Under a dredge pump hangs a round strainer, and below that turns an agitator. The part between them closes the strainer, holds the shaft's lowest bearing and carries a guard ring.

Datum: this part's top face, on the shaft's axis.
- Strainer wall: 138 mm outside diameter, 3 mm thick, standing on the top face.
- Bearing housing: 64 mm diameter, passing through the middle. A stalled agitator pushes it sideways with about 2.5 kN.
- Agitator: 66 mm radius, from 14 to 62 mm below the datum. Stones of 28 mm must not jam beside it.
- Guard ring: 98 to 116 mm radius, its top 76 mm below the datum.
- Six screws with 13 mm heads on 16 mm washers, on 89 mm radius at 15° and every 60°, are driven from below past this part.
- Fresh water and sand; 60 a year.

One plate can do all three jobs if its arms become the guard's legs. It is laser-cut from 8 mm stainless 304, and four arms are folded down on the brake.

- **Disc:** 148 mm across, which leaves a 5 mm ledge outside the strainer wall for its weld. The middle hole is 64.3 mm, a close fit for welding in the bearing housing.
- **Legs:** 30 mm wide, with their inner faces at 100 mm radius. The gap to the agitator is 34 mm, so a 28 mm stone falls through. They end 76 mm down, on the ring.
- **Bends:** 12 mm inside radius, one and a half times the thickness.
- **Arm angles:** at 0°, 90°, 180° and 270° the arms leave 1.5 mm beside the nearest screw heads, so a key reaches all six. The 16 mm washers have no play there, so the four screws next to an arm are brought up a little away from it, and moved over to their holes above the plate.

The thick plate leads the bearing's side push straight into the strainer wall.

The part in build123d (millimetres):

```python
"""Strainer floor. Its arms are bent down round the agitator, and carry the guard ring. The origin is in its top."""

from build123d import *

DOWN = (0, 0, -1)


def outline(points, plane=Plane.XY):
    """A sketch through (u, v) corners; a third number rounds that corner."""
    face = Face(Wire.make_polygon([p[:2] for p in points]))
    for u, v, radius in (p for p in points if len(p) == 3):
        face = face.fillet_2d(radius, [face.vertices().sort_by_distance((u, v, 0))[0]])
    return plane * face


def half_section(points):
    """A sketch through (radius, z) corners in the XZ plane: here the side view of a leg."""
    return outline(points, Plane.XZ)


HOOD_Z = 44
NECK_H = 319
SUCTION_Z, SUCTION_T = HOOD_Z + NECK_H, 17
VOLUTE_Z = SUCTION_Z + SUCTION_T
CORNERS = [Rot(0, 0, a) for a in (0, 90, 180, 270)]
WEAR_GAP = 1
IMPELLER_Z = VOLUTE_Z + WEAR_GAP
HUB_FROM = 9
SHANK_L = 292
SHANK_Z = IMPELLER_Z + HUB_FROM - SHANK_L
BASKET_R = 69
BASKET_T = 8
BASKET_Z = SHANK_Z + 6 + BASKET_T
GUARD_R = 100
GUARD_LEG_W = 30
GUARD_BEND = 12
GUARD_Z = 30
GUARD_T = 6
GUARD_LEG_H = BASKET_Z - GUARD_Z - GUARD_T
STEADY_HOUSING_D = 64


def floor_outline(reach):
    """The strainer's floor, with four flat arms that reach so far."""
    with BuildSketch() as star:
        Circle(BASKET_R + 5)
        for angle in (0, 90):
            Rectangle(2 * reach, GUARD_LEG_W, rotation=angle)
        Circle(STEADY_HOUSING_D / 2 + 0.15, mode=Mode.SUBTRACT)
    return star.face()


t, root = BASKET_T, GUARD_R - GUARD_BEND - 2
leg = [(root, 0), (GUARD_R + t, 0, GUARD_BEND + t), (GUARD_R + t, -GUARD_LEG_H), (GUARD_R, -GUARD_LEG_H), (GUARD_R, -t, GUARD_BEND), (root, -t)]
with BuildPart() as piece:
    extrude(floor_outline(root), t, dir=DOWN)
    extrude([turn * half_section(leg) for turn in CORNERS], GUARD_LEG_W / 2, both=True)

result = piece.part
```
